- This part is the end of a robot's wrist, where users bolt their grippers.
- Outer face: ISO 9409-1-50-4-M6, so four M6 on 50 mm, a 6 mm pin hole on the same circle, a 31.5 mm recess and a 63 mm spigot.
- Inner neighbour: a round housing, 88 mm outside with a 60 mm bore. Its end face is the datum, and the tool face stands 13 mm beyond it.
- The housing has four M4 threads on a 68 mm circle, the first 20° from the pin hole, and a 3 mm dowel on that circle at 245°, which stands out 4 mm. Angles run anticlockwise, seen from the tool.
- A loose cable turn in the housing needs room up to 2.5 mm beyond the datum, within 40 mm diameter. A second lead needs room up to 4 mm short of the datum, within 50 mm diameter.
- Load: 8 kg centred 100 mm out, and 70 N m peak about the axis.
- Hosed down outside, air at 25 mbar inside. 300 a year.

Only 13 mm lies between the housing and the tool face, and both the M6 threads and the cable want it. So the inside is hollowed in steps. Within 40 mm diameter it goes 3 mm past the datum, which leaves a 4 mm floor under the ISO recess. Further out it stays shallower, so the 11.5 mm deep core holes of the M6 threads keep 3 mm of metal below them, and 1.5 mm under the drill's point.

Nearly every surface is round, so I turn it from 6061-T6 and then drill and tap it. A 4.5 mm long spigot centres it in the 60 mm bore and carries an O-ring.

The four M4 heads are sunk in 8 mm counterbores, which nick the ISO spigot's edge by 1.5 mm. At 20° they stay clear of threads and pin. At 5 kN each, which takes class 10.9 or better, they carry 4 × 5000 × 0.15 × 0.034 = 102 N m by friction, against 70.

The part in CadQuery (millimetres):

```python
"""Tool flange.

z points out to the tool, and z = 0 lies inside the wrist: the housing's end face is at z = 63, and the tool face at z = 76. The pin hole lies on +x.
"""

from math import cos, hypot, radians, sin
import cadquery as cq

TOOL_LENGTH = 175  # wrist centre to the flange face
FIT = 0.05  # what a turned spigot is smaller than its H7 bore
DOWEL_PLAY = 0.1  # in the piece that a dowel only clocks
LEAD_IN = 0.5
EDGE = 0.3
PITCH = {2.5: 0.45, 3: 0.5, 4: 0.7, 5: 0.8, 6: 1}
CLEAR = {2.5: 2.9, 3: 3.4, 4: 4.5, 5: 5.5, 6: 6.6, 8: 9}
COUNTERBORE = {3: 6.2, 4: 8, 5: 9.5, 8: 17}  # M8 with an ISO 7089 washer
GROOVES = {1.5: (2, 1.15), 1: (1.4, 0.75)}  # width and depth for a static O-ring's cord, which they squeeze by a quarter
CORD = 1.5
GROOVE_WIDTH, GROOVE_DEPTH = GROOVES[CORD]


def polar(radius, angle):
    return radius * cos(radians(angle)), radius * sin(radians(angle))


LINK_DOWEL = (3, 10)
NECK_FACE = 99
TOOL_D, TOOL_ROOM, TOOL_SPLIT, TOOL_SPIGOT = 88, 60, 63, 4.5
TOOL_HOLLOW, TOOL_DOME = (50, 3), (40, 7.5)  # diameter and depth of the steps in the flange's spigot, over the leads' slack
TOOL_FACE = TOOL_LENGTH - NECK_FACE
ISO_BOSS, ISO_RECESS, ISO_CIRCLE, ISO_THREAD, ISO_PIN = (63, 6), (31.5, 6), 50, (6, 9), (6, 7)  # ISO 9409-1-50-4-M6
TOOL_SCREWS, TOOL_SCREW, TOOL_SCREW_ANGLE = 34, (4, 12), 20
TOOL_DOWEL_ANGLE = 245


def chamfered(points):
    """A turned outline as (diameter, z); a third value chamfers that corner."""
    out = []
    for k, (d, z, *size) in enumerate(points):
        for other in (points[k - 1], points[(k + 1) % len(points)]) if size else ():
            part = size[0] / hypot((other[0] - d) / 2, other[1] - z)
            out.append((d + (other[0] - d) * part, z + (other[1] - z) * part))
        if not size:
            out.append((d, z))
    return out


def drilled_depth(thread, depth):
    """Depth of the core hole under a blind thread."""
    return depth + 2.5 * PITCH[thread]


def dowel_mouth(diameter):
    return diameter + DOWEL_PLAY + 2 * EDGE


def dowel_depth(dowel):
    """How deep a link dowel stands in its blind hole."""
    return 0.6 * dowel[1]


TOOL_DOWEL = polar(TOOL_SCREWS, TOOL_DOWEL_ANGLE)
TOOL_DOWEL_HOLE = LINK_DOWEL[1] - dowel_depth(LINK_DOWEL) + 0.5  # its depth in the flange
TOOL_SEAT = TOOL_FACE - ISO_BOSS[1] - TOOL_SCREW[0] - 0.4  # floor of the flange's counterbores
TOOL_STEP, TOOL_CEILING = (TOOL_SPLIT - TOOL_SPIGOT + depth for _, depth in (TOOL_HOLLOW, TOOL_DOME))
TOOL_FLANGE_OUTLINE = [(0, TOOL_FACE - ISO_RECESS[1]), (ISO_RECESS[0], TOOL_FACE - ISO_RECESS[1]), (ISO_RECESS[0], TOOL_FACE, LEAD_IN), (ISO_BOSS[0], TOOL_FACE, LEAD_IN), (ISO_BOSS[0], TOOL_FACE - ISO_BOSS[1]),
                       (TOOL_D, TOOL_FACE - ISO_BOSS[1], 1.5), (TOOL_D, TOOL_SPLIT, EDGE), (TOOL_ROOM - FIT, TOOL_SPLIT), (TOOL_ROOM - FIT, TOOL_SPLIT - TOOL_SPIGOT, LEAD_IN),
                       (TOOL_HOLLOW[0], TOOL_SPLIT - TOOL_SPIGOT, EDGE), (TOOL_HOLLOW[0], TOOL_STEP), (TOOL_DOME[0], TOOL_STEP, LEAD_IN), (TOOL_DOME[0], TOOL_CEILING), (0, TOOL_CEILING)]
TOOL_GROOVE = TOOL_SPLIT - 2

flange = (
    cq.Workplane("XZ")
    .polyline([(d / 2, z) for d, z in chamfered(TOOL_FLANGE_OUTLINE)])
    .close()
    .revolve(360, (0, 0), (0, 1))
)

# O-ring groove round the spigot
groove = (
    cq.Workplane("XY", origin=(0, 0, TOOL_GROOVE - GROOVE_WIDTH / 2))
    .circle((TOOL_ROOM + 1) / 2)
    .circle(TOOL_ROOM / 2 - GROOVE_DEPTH)
    .extrude(GROOVE_WIDTH)
)
flange = flange.cut(groove)

# threads, pin hole and counterbored screw holes, from the tool face
flange = (
    flange.copyWorkplane(cq.Workplane("XY", origin=(0, 0, TOOL_FACE)))
    .polarArray(ISO_CIRCLE / 2, 45, 360, 4)
    .hole(*ISO_THREAD)
    .polarArray(ISO_CIRCLE / 2, 45, 360, 4)
    .hole(ISO_THREAD[0] - PITCH[ISO_THREAD[0]], drilled_depth(*ISO_THREAD))
    .pushPoints([(ISO_CIRCLE / 2, 0)])
    .hole(*ISO_PIN)
    .pushPoints([(ISO_CIRCLE / 2, 0)])
    .hole(ISO_PIN[0] - 0.2, ISO_PIN[1] + 0.6)
    .polarArray(TOOL_SCREWS, TOOL_SCREW_ANGLE, 360, 4)
    .cboreHole(CLEAR[TOOL_SCREW[0]], COUNTERBORE[TOOL_SCREW[0]], TOOL_FACE - TOOL_SEAT, TOOL_FACE - TOOL_SPLIT)
)

# blind dowel hole with its lead-in, from below
below = cq.Plane(origin=(*TOOL_DOWEL, TOOL_SPLIT), xDir=(1, 0, 0), normal=(0, 0, -1))
flange = (
    flange.copyWorkplane(cq.Workplane(below))
    .pushPoints([(0, 0)])
    .cskHole(LINK_DOWEL[0] + DOWEL_PLAY, dowel_mouth(LINK_DOWEL[0]), 90, TOOL_DOWEL_HOLE)
    .pushPoints([(0, 0)])
    .hole(LINK_DOWEL[0] + DOWEL_PLAY - 0.2, TOOL_DOWEL_HOLE + 0.6)
)

result = flange
```
